The front frame of a hot-swap drive tray holds its lever, latch and status windows and lets cooling air through; 500,000 are made a year. From the tray's centre, mid-height and the steel floor's front edge, it fits a width of 107.32 mm under a floor face 12.99 mm up, on four 2.5 x 8 mm screws 14.5 mm back and 4.5 mm above and below; a lever on a 2.5 mm pin, 48 mm left and 2 mm ahead, has cheeks from 9.9 mm outward and swings 65 degrees; a 12 x 20.4 mm button, 41.4 mm right, moves in 3 mm and drives a catch 3.6 mm high sideways; and 2 mm square light pipes end 10.7 mm ahead, 51.3 mm right, 10.5 mm above and below. The pin pushes back with up to 60 N, and spring fingers on both flanks fold inward between 2 and 12 mm back. The fingers belong to a 0.08 mm EMI shield behind the frame, whose two long rows, 92 mm wide, reach forward to 10.5 mm back above it and 5.4 mm back below it. A cover shuts the latch from behind, 2.6 mm back, on two more 2.5 x 8 mm screws 32 mm right and 7.2 mm above and below.

Lugs, channels, windows and air cells all meet here, so one PC-ABS V0 moulding does the work. Slides form the flanks with their pockets and screw pilots, and another forms the pivot bore.

Two lugs, each 4.6 mm thick, carry the pin at 60 / (2 × 2.45 × 4.6) = 3 MPa. The push must not hang on the four screws, so two low ledges butt on the floor's front edge: the one near the pin, 20 × 0.4 mm, can take all 60 N at 7.5 MPa. Slanted shoulders behind the cheeks stop the lever at 65 degrees. A cradle between the lugs holds the lever's spring on the axis until the pin is in.

Three air cells, each about 18.8 mm wide between 1 mm vanes, fill the middle. The rest is cored from behind to keep the walls even. Pockets in the flanks, 5.1 mm deep on the left and 3.0 mm on the right, take the folding fingers.

The part in CadQuery (millimetres):

```python
"""Bezel."""

from math import cos, radians, sin, tan
import cadquery as cq

WIDTH, HEIGHT = 109, 27.5
MID = HEIGHT / 2  # z = 0 lies at the tray's mid-height, so its top is at MID
DRAFT = 0.6
PLAY = 0.2
SHEET = 0.76
RAIL_X = WIDTH / 2 - SHEET
CORNER_Y = 7.3
SCREW_L = 8
PILOT = 2
BOSS = 4.5
SCREW_Y, SCREW_ZS = 14.5, (-4.5, 4.5)
COVER_SCREW_X, COVER_SCREW_ZS = 32, (-7.2, 7.2)
FRONT, CHAMFER_Y, BROW_Y, FLANGE_Y, STEP_Y, BACK = -13.8, -8.6, -6.6, -4.3, -1.2, 17.5
STRIP = 0.08  # the EMI shield, which lies between bezel and rails
SIDE_X, FLANGE_X, BROW_X = RAIL_X - STRIP, 54.3, -43.2
PIVOT_X = -48
PIVOT_Y = -2
PIN_D = 2.5
OPEN = 65
PIN_BORE = PIN_D + 0.1
LUG_R, LUG_IN, LUG_OUT, KNUCKLE_Y, KNUCKLE_X, SHOULDER_Y, CRADLE_H = 3.8, 5.2, 9.8, 0.9, -38, 4.2, 4
WALL, SKIN, ROOM_HALF, ROOM_R, BEVEL = 1.2, 2, 11.4, 0.5, 0.65
GRILLE_Y, KNUCKLE_T, CELLS, VANE, RECESS_HALF = -3, 1.6, 3, 1, 12.6
POCKET_FRONT, POCKET_BACK, POCKET_X = 1.9, SCREW_Y - BOSS / 2, {-1: 48.6, 1: 50.7}  # room for the side fingers
GATE_X, GATE_R = 25.3, 1.3
NOSE = [(22.9, BROW_Y), (31.4, FRONT)]  # the slope that the lever's tip lies over
BEZEL_PLAN = [(0.4 - SIDE_X, BACK), (-SIDE_X, BACK - 0.4), (-SIDE_X, KNUCKLE_Y), (PIVOT_X - LUG_R, -1),
              (PIVOT_X - LUG_R, PIVOT_Y - LUG_R, LUG_R), (BROW_X, PIVOT_Y - LUG_R), (BROW_X, BROW_Y), *NOSE,
              (FLANGE_X - 0.1, FRONT, 0.5), (FLANGE_X, FLANGE_Y), (SIDE_X, FLANGE_Y), (SIDE_X, BACK - 0.4), (SIDE_X - 0.4, BACK)]
BEZEL_SECTION = [(FRONT, 8.5), (CHAMFER_Y, MID - 0.1), (STEP_Y, MID), (STEP_Y, MID - SHEET), (BACK, MID - SHEET - PLAY)]
LEDGE_H, LEDGES = 0.4, [(-42, -22), (42, 50)]
SHIELD_HALF = 12.45
PANEL_HALF = 8.5
FLANGE_HALF = 46
SEAT_FRONT = 4.5
CHEEK_R = 4
MOUTH_RIGHT = 21.5
HOOK_X = 23.8
HOOK_T = 2.4
HOOK_H = 4
BARB = 1.8
BARB_X = HOOK_X + HOOK_T + BARB
BUTTON_X = 41.4
BUTTON_W = 12
BUTTON_H = 20.4
BUTTON_R = 2.5
STOP_Y = -8.8
LEG_OUT = 10.9
BUTTON_GATE_Z, GATE_GROOVE_W, GATE_GROOVE_DEPTH = -8.5, 3, 0.6
BORE_LEFT, BORE_RIGHT = BUTTON_X - BUTTON_W / 2 - PLAY, BUTTON_X + BUTTON_W / 2 + PLAY
COVER_Y = 2.6
BAY_LEFT = 23.1
BAY_RIGHT = 48
CATCH_Y = -5.2
CATCH_H = 3.6
WIRE = 0.7
COIL_R = 2.1
PIPE = 2
PIPE_X = 51.3
PIPE_Z = 10.5
PIPE_ROOM = 1.35


def outline(corners):
    """A face from its corners, each (u, v) or (u, v, radius)."""
    face = cq.Face.makeFromWires(cq.Wire.makePolygon([cq.Vector(c[0], c[1], 0) for c in corners], close=True))
    for u, v, radius in [c for c in corners if len(c) == 3 and c[2]]:
        corner = min(face.Vertices(), key=lambda p: (p.Center() - cq.Vector(u, v, 0)).Length)
        face = face.fillet2D(radius, [corner])
    return face


def span(u0, u1, v0, v1=None, radius=0):
    """A rectangle by its limits; from -v0 to v0 if v1 is left out."""
    v0, v1 = (-v0, v0) if v1 is None else (v0, v1)
    return outline([(u, v, radius) for u, v in ((u0, v0), (u1, v0), (u1, v1), (u0, v1))])


def both_sides(half):
    """A face that is symmetric about v = 0, from its upper corners."""
    return outline(half + [(u, -v, *r) for u, v, *r in reversed(half)])


def disc(u, v, radius):
    """A round face."""
    return cq.Face.makeFromWires(cq.Wire.makeCircle(radius, cq.Vector(u, v, 0), cq.Vector(0, 0, 1)))


def across(y):
    """The plane across the tray at y: u is x, v is z, and it looks toward the front."""
    return cq.Plane.named("XZ", (0, y, 0))


def drafted(face, plane, depth, taper=DRAFT):
    """A face extruded from a plane, with sharp corners kept sharp as its walls lean in."""
    mouth = face.outerWire()
    floor = mouth.offset2D(-abs(depth) * tan(radians(taper)), "intersection")[0].moved(cq.Location(cq.Vector(0, 0, depth)))
    return cq.Workplane(obj=cq.Solid.makeLoft([mouth, floor], True).moved(plane.location))


def bezel_block():
    section = BEZEL_SECTION + [(y, -z) for y, z in reversed(BEZEL_SECTION)]
    block = (
        cq.Workplane(obj=outline(BEZEL_PLAN))
        .extrude(MID, both=True)
        .intersect(cq.Workplane("YZ").polyline(section).close().extrude(WIDTH, both=True))
    )
    # Bevels that clear the folds between the steel floor and its side rails
    bevels = (
        cq.Workplane(across(BACK))
        .rarray(2 * SIDE_X, 2 * (MID - SHEET), 2, 2)
        .polygon(4, 2 * BEVEL)
        .extrude(BACK - STEP_Y)
    )
    return block.cut(bevels)


def bezel_front_rooms():
    """What is hollowed from the front: room for the lever's cheeks, ribs and spring, and the two status windows."""
    # The cheeks' rear edges meet the slanted shoulder when the lever is open; it is relieved near the pivot, so that they bear on a long arm
    shoulder = lambda y: PIVOT_X + (CHEEK_R - (y - PIVOT_Y) * cos(radians(OPEN))) / sin(radians(OPEN))
    tilted = cq.Plane(origin=(0, 0, LUG_OUT), xDir=(1, 0, 0), normal=(0, -sin(radians(DRAFT)), cos(radians(DRAFT))))
    cheek = outline([(-WIDTH, FRONT), (BROW_X + 0.2, FRONT), (BROW_X + 0.2, PIVOT_Y), (shoulder(SHOULDER_Y) + 0.6, SHOULDER_Y - 0.2),
                     (shoulder(SHOULDER_Y), SHOULDER_Y), (shoulder(CORNER_Y), CORNER_Y), (-WIDTH, CORNER_Y)])
    cheek_room, pivot_room = [
        cq.Workplane(obj=cq.Solid.extrudeLinear(face.moved(tilted.location), cq.Vector(0, 0, MID)))
        for face in (cheek, disc(PIVOT_X, PIVOT_Y, CHEEK_R + 2 * PLAY))
    ]
    half = (PIPE + 1) / 2
    window = span(PIPE_X - half, PIPE_X + half, PIPE_Z - half, PIPE_Z + half, 0.6)
    rooms = cheek_room.union(pivot_room).union(drafted(window, across(FRONT), FRONT - BROW_Y, 3))
    rooms = rooms.union(rooms.mirror("XY"))
    for left, right, half, floor in ((BROW_X - PLAY, MOUTH_RIGHT + 0.4, RECESS_HALF, GRILLE_Y), (BROW_X + 1.5, KNUCKLE_X, LUG_OUT + WALL, KNUCKLE_Y),
                                     (-WIDTH, KNUCKLE_X, LUG_IN, KNUCKLE_Y)):
        rooms = rooms.union(drafted(span(left, right, half), across(BROW_Y), BROW_Y - floor))
    return rooms


def bezel_rear_rooms():
    """What is hollowed from behind"""
    boss_in, boss_out = SCREW_ZS[1] - BOSS / 2, SCREW_ZS[1] + BOSS / 2
    vent_left, vent_right = KNUCKLE_X + WALL + PLAY, BAY_LEFT - WALL - PLAY
    cell = (vent_right - vent_left + VANE) / CELLS
    # Rooms that follow the nose: for the light pipes, between the right screws, and round the catch's guide
    left, right = BAY_RIGHT + WALL, PIPE_X + PIPE_ROOM
    rooms = drafted(span(left, right, boss_in, radius=ROOM_R), across(BACK), BACK - FRONT)
    for low, high in ((boss_out, PIPE_Z + PIPE_ROOM), (-PIPE_Z - PIPE_ROOM, -boss_out)):
        rooms = rooms.union(drafted(span(left, right, low, high, ROOM_R), across(BACK), BACK - FRONT))
    ribs = [(COVER_SCREW_X - BOSS / 2, z, BOSS) for z in COVER_SCREW_ZS]
    ribs += [(BARB_X + 1, k * (CATCH_H + WALL + 2 * PLAY) / 2, WALL) for k in (-1, 0, 1)]
    guide = span(BAY_LEFT, BORE_LEFT - WALL - 0.1, ROOM_HALF - PLAY, radius=ROOM_R).cut(
        *[span(x, x + BUTTON_W, z - width / 2, z + width / 2) for x, z, width in ribs]
    )
    rooms = rooms.union(drafted(guide.Faces()[0], across(COVER_Y), COVER_Y - FRONT))
    rooms = rooms.intersect(bezel_block().translate((0, SKIN, 0)))
    # Air cells between the vanes; the bays round the screw bosses, which spread the air over the whole shield
    wall_x, boss_x = KNUCKLE_T - POCKET_X[-1], SCREW_L - SIDE_X
    bosses = lambda x, end: [(x, boss_in), (end, boss_in), (end, boss_out), (x, boss_out)]
    bays = [(span(vent_left + n * cell, vent_left + (n + 1) * cell - VANE, ROOM_HALF, radius=ROOM_R), BACK, GRILLE_Y) for n in range(CELLS)]
    bays += [(both_sides(bosses(wall_x, boss_x) + [(wall_x, LUG_OUT - WALL), (BROW_X, LUG_OUT - WALL), (BROW_X, ROOM_HALF), (vent_left + WALL, ROOM_HALF)]),
              BACK, KNUCKLE_Y + KNUCKLE_T),
             (span(wall_x, vent_left, boss_out, ROOM_HALF), BACK, CORNER_Y + KNUCKLE_T),
             (span(wall_x, vent_left, -ROOM_HALF, -boss_out), BACK, CORNER_Y + KNUCKLE_T),
             (both_sides(bosses(WALL - SIDE_X, boss_x) + [(WALL - SIDE_X, ROOM_HALF), (vent_left, ROOM_HALF)]), BACK, POCKET_BACK + WALL),
             (both_sides(bosses(PIPE_X, BAY_RIGHT) + [(PIPE_X, ROOM_HALF), (vent_right - WALL, ROOM_HALF)]), BACK, COVER_Y)]
    # The ways of the button's legs, the vestige of its gate, the catch and the hook
    bays += [(span(BORE_LEFT - 0.15, BORE_RIGHT + 0.15, LEG_OUT + 0.3, radius=0.3), COVER_Y, STOP_Y),
             (span(BUTTON_X, BORE_RIGHT + GATE_GROOVE_DEPTH, BUTTON_GATE_Z - GATE_GROOVE_W / 2, BUTTON_GATE_Z + GATE_GROOVE_W / 2, 0.3), COVER_Y, STOP_Y),
             (span(BARB_X, BUTTON_X, CATCH_H / 2 + PLAY), COVER_Y, CATCH_Y),
             (span(BAY_LEFT, BARB_X + 0.6, HOOK_H / 2 + 1), COVER_Y, FRONT)]
    for room, mouth, floor in bays:
        rooms = rooms.union(drafted(room, across(mouth), mouth - floor))
    # The cover screws' pilots core their bosses down to the nose
    for z in COVER_SCREW_ZS:
        rooms = rooms.union(drafted(disc(COVER_SCREW_X, z, PILOT / 2 + 0.05), across(COVER_Y), COVER_Y - FRONT - SKIN))
    return rooms


def bezel_side_rooms(side):
    """What is hollowed from one flank: the pocket that its fingers spring into, and on the right two slots that core the screws' ribs"""
    flank = cq.Plane(origin=(side * WIDTH / 2, 0, 0), xDir=(0, 1, 0), normal=(-side, 0, 0))
    rooms = drafted(span(POCKET_FRONT, POCKET_BACK, PANEL_HALF + 0.3), flank, WIDTH / 2 - POCKET_X[side])
    if side > 0:
        for z in SCREW_ZS:
            slot = span(FRONT + SKIN, POCKET_FRONT - WALL, z - PILOT / 2, z + PILOT / 2, ROOM_R)
            rooms = rooms.union(drafted(slot, flank, WIDTH / 2 - BAY_RIGHT - WALL))
    return rooms


bezel = (
    bezel_block()
    .cut(bezel_front_rooms())
    .cut(bezel_rear_rooms())
    .cut(bezel_side_rooms(-1))
    .cut(bezel_side_rooms(1))
)
# Button bore
bore = span(BORE_LEFT, BORE_RIGHT, BUTTON_H / 2 + PLAY, radius=BUTTON_R + PLAY)
bezel = bezel.cut(drafted(bore, across(STOP_Y), STOP_Y - FRONT, -DRAFT))
# Cradle that holds the lever's spring on the pivot's axis until the pin is in
cradle = (
    cq.Workplane(obj=span(PIVOT_X - LUG_R, PIVOT_X + LUG_R, PIVOT_Y, KNUCKLE_Y))
    .extrude(CRADLE_H / 2, both=True)
    .cut(cq.Workplane("XY").moveTo(PIVOT_X, PIVOT_Y).circle(COIL_R + (WIRE + PLAY) / 2).extrude(CRADLE_H, both=True))
)
bezel = bezel.union(cradle)
# Seats for the shield's two long rows of fingers
seat = (
    cq.Workplane("YZ")
    .polyline([(SEAT_FRONT, MID), (SEAT_FRONT, SHIELD_HALF + 0.1), (BACK - 0.3, SHIELD_HALF - 0.05), (BACK, SHIELD_HALF - 0.3), (BACK, MID)])
    .close()
    .extrude(FLANGE_HALF + 0.3, both=True)
)
bezel = bezel.cut(seat).cut(seat.mirror("XY"))
# Low ledges in the seam, which butt on the floor's edge and take the pin's push off the screws
for left, right in LEDGES:
    bezel = bezel.union(
        cq.Workplane("XY", origin=(left, STEP_Y, MID - SHEET - PLAY))
        .box(right - left, -STEP_Y, PLAY + LEDGE_H, centered=False)
    )
# Pivot bore, pilot holes, and the gate's scallop
bezel = bezel.cut(cq.Workplane("XY").moveTo(PIVOT_X, PIVOT_Y).circle(PIN_BORE / 2).extrude(HEIGHT, both=True))
for side in (-1, 1):
    flank = cq.Plane(origin=(side * SIDE_X, SCREW_Y, 0), xDir=(0, 1, 0), normal=(side, 0, 0))
    bezel = (
        bezel.copyWorkplane(cq.Workplane(flank))
        .pushPoints([(0, z) for z in SCREW_ZS])
        .cskHole(PILOT, PILOT + 1.1, 90, SCREW_L + WALL)
    )
bezel = bezel.cut(
    cq.Workplane("XY", origin=(GATE_X, STEP_Y + GATE_R / 2, MID - SHEET)).circle(GATE_R).extrude(SHEET)
)

result = bezel
```
